The hollow crossbeam on top of a stacker's mast is open below, and needs a removable closure that also carries a radio and a work light. Use x from the truck's middle, y toward the forks from the mast's back, z from the floor. The beam's front lip is 18 mm deep, from y −182, with its underside at z 1,789; its back face is at y 3. It is 744 mm wide outside, with M4 clinch nuts in the lip at x ±140 and ±330, y −171, and in the back face at x ±200, z 1,803. Uprights fill x ±321 to ±362 from y −121 to 0. At full lift, carriage plates rise into the beam from x ±285 outward, behind y −98, and a chain guard comes up to z 1,782. A 50 × 30 mm cable duct enters at x 193 to 243, y −121 to −91. The radio's M4 screws are at (−60 ± 30, −126) and the light's at (112 ± 55, −150); each has a cable at its centre. Plan for 200 a year.

Moving plates come up through this opening, so the sheet can only be full width where they never reach. I laser-cut it from 2 mm DC01: 740 mm wide in front of y −124, and 560 mm wide behind, which stays 5 mm clear of the carriage plates. The wide part stops 3 mm ahead of the uprights.

It lies under the beam's lip at z 1,787, still 5 mm above the chain guard at full lift. One fold turns the rear edge up by 26 mm outside the beam's back face. This stiffens the long edge and gives two screws a place there; four more go up into the front lip.

The fixed duct stands 63 mm up through the floor. A closed cut-out would trap the floor on it: unscrewed, the floor would only slide down the duct, and would come off only if the whole crossbeam were lifted first. So the cut-out is a slot 52 mm wide, which leaves 1 mm at the duct's front and sides and runs out through the rear edge and its fold. The slot takes the place of the rear screw at x 200. Its hole is therefore at x 170, and I ask the beam's designer to move the nut there too, 30 mm along at the same height.

The slot needs a second piece: a flat plate of 2 mm DC01, 84 × 90 mm, which closes the 52 × 94 mm left open behind the duct, all but a 4 mm slit at the rear. It lies under the floor from y −90 to 0. An M4 × 6 screw on each side of the slot, at x 184 and 252, y −45, holds it to a clinch nut in the floor. It also ties the 36 mm of floor outside the slot to the rest. With the forks down and that plate off, the floor drops 30 mm and draws out to the front. The radio and the light hang from 4.5 mm holes, with a 12 mm cable hole at the middle of each, so both come down with the floor for service.

CAD program (FreeCAD, mm):

```python
"""Beam floor. Closes the crossbeam from below, between the roller plates; it is bent up at the back, and slotted there to pass the cable duct."""

from math import sqrt

import FreeCAD as App
import Part
from FreeCAD import Vector

CLEAR = {3: 3.4, 4: 4.5, 5: 5.5, 6: 6.6, 8: 9, 10: 11, 12: 13.5}
CLINCH = {4: (5.4, 7.9, 2)}  # self-clinching nuts: hole, body, height
SIDES = (1, -1)
MAST_HALF = 362
MAST_DEEP = 121
MAST_WEB = 10
BAY_Y = -MAST_DEEP - 3
BEAM_T = 2
BEAM_HALF = 372
BEAM_Y = (-182, 3)
BEAM_Z = (1789, 1929)
RADIO_AT, RADIO_SCREW, WORK_LIGHT_AT, WORK_LIGHT_SCREW = (-60, -126), 30, (112, -150), 55
DUCT_X = 218
DUCT = (50, 30)
ROLLER_REACH, ROLLER_SHIM, SIDE_PLAY = 44.5, 2, 0.5
ROLLER_PLATE_T = 20
ROLLER_X = MAST_HALF - MAST_WEB - SIDE_PLAY - ROLLER_REACH
ROLLER_PLATE_X = (ROLLER_X - ROLLER_SHIM - ROLLER_PLATE_T, ROLLER_X - ROLLER_SHIM)


def strip(x, front, back, bottom, top, r, t):
    """The section of the bent sheet at x; r is the outer radius of the fold."""
    y, z = back - r, bottom + r  # centre of the fold

    def bend(radius):
        d = radius / sqrt(2)
        return Part.Arc(Vector(x, y, z - radius), Vector(x, y + d, z - d), Vector(x, y + radius, z)).toShape()

    def line(a, b):
        return Part.LineSegment(Vector(x, *a), Vector(x, *b)).toShape()

    return Part.Face(Part.Wire([
        line((front, bottom), (y, bottom)),
        bend(r),
        line((back, z), (back, top)),
        line((back, top), (back - t, top)),
        line((back - t, top), (back - t, z)),
        bend(r - t),
        line((y, bottom + t), (front, bottom + t)),
        line((front, bottom + t), (front, bottom)),
    ]))


def drill(places, d, depth):
    """Drills for places on a face, each given as a point and the way out of the face."""
    return [Part.makeCylinder(d / 2, depth, at, -out) for at, out in places]


UP = Vector(0, 0, 1)
DOWN = Vector(0, 0, -1)
BACK = Vector(0, 1, 0)
FLOOR_Z = BEAM_Z[0] - BEAM_T
FLOOR_SCREWS = [(Vector(x, BEAM_Y[0] + 11, FLOOR_Z), DOWN) for x in (-330, -140, 140, 330)]
FLOOR_BACK_SCREWS = [(Vector(x, BEAM_Y[1] + BEAM_T, BEAM_Z[0] + 14), BACK) for x in (170, -200)]  # the near one keeps clear of the duct's slot
RADIO_SCREWS = [(Vector(RADIO_AT[0] + s * RADIO_SCREW, RADIO_AT[1], BEAM_Z[0]), UP) for s in SIDES]
WORK_LIGHT_SCREWS = [(Vector(WORK_LIGHT_AT[0] + s * WORK_LIGHT_SCREW, WORK_LIGHT_AT[1], BEAM_Z[0]), UP) for s in SIDES]
DUCT_PLATE_SCREWS = [(Vector(DUCT_X + s * 34, -45, FLOOR_Z), DOWN) for s in SIDES]  # for the plate that closes the slot behind the duct

half, back = ROLLER_PLATE_X[0] - 5, BEAM_Y[1] + BEAM_T
front = BEAM_Y[0] + 4
floor = strip(-half, front, back, FLOOR_Z, FLOOR_Z + 26, 2 * BEAM_T, BEAM_T).extrude(Vector(2 * half, 0, 0))
floor = floor.fuse(Part.makeBox(2 * (BEAM_HALF - 2), BAY_Y - front, BEAM_T, Vector(-BEAM_HALF + 2, front, FLOOR_Z))).removeSplitter()

# The duct's slot runs out through the fold, so that the floor draws out to the front
slot = Part.makeBox(DUCT[0] + 2, back + 4 + MAST_DEEP + 1, 30, Vector(DUCT_X - DUCT[0] / 2 - 1, -MAST_DEEP - 1, FLOOR_Z))
slot = slot.makeFillet(3, [e for e in slot.Edges if e.BoundBox.ZLength > 29])

holes = drill(DUCT_PLATE_SCREWS, CLINCH[4][0], BEAM_T)
holes += drill(FLOOR_SCREWS + FLOOR_BACK_SCREWS + RADIO_SCREWS + WORK_LIGHT_SCREWS, CLEAR[4], BEAM_T)
holes += drill([(Vector(*at, BEAM_Z[0]), UP) for at in (RADIO_AT, WORK_LIGHT_AT)], 12, BEAM_T)

result = floor.cut([slot] + holes).removeSplitter()
Part.show(result)
```
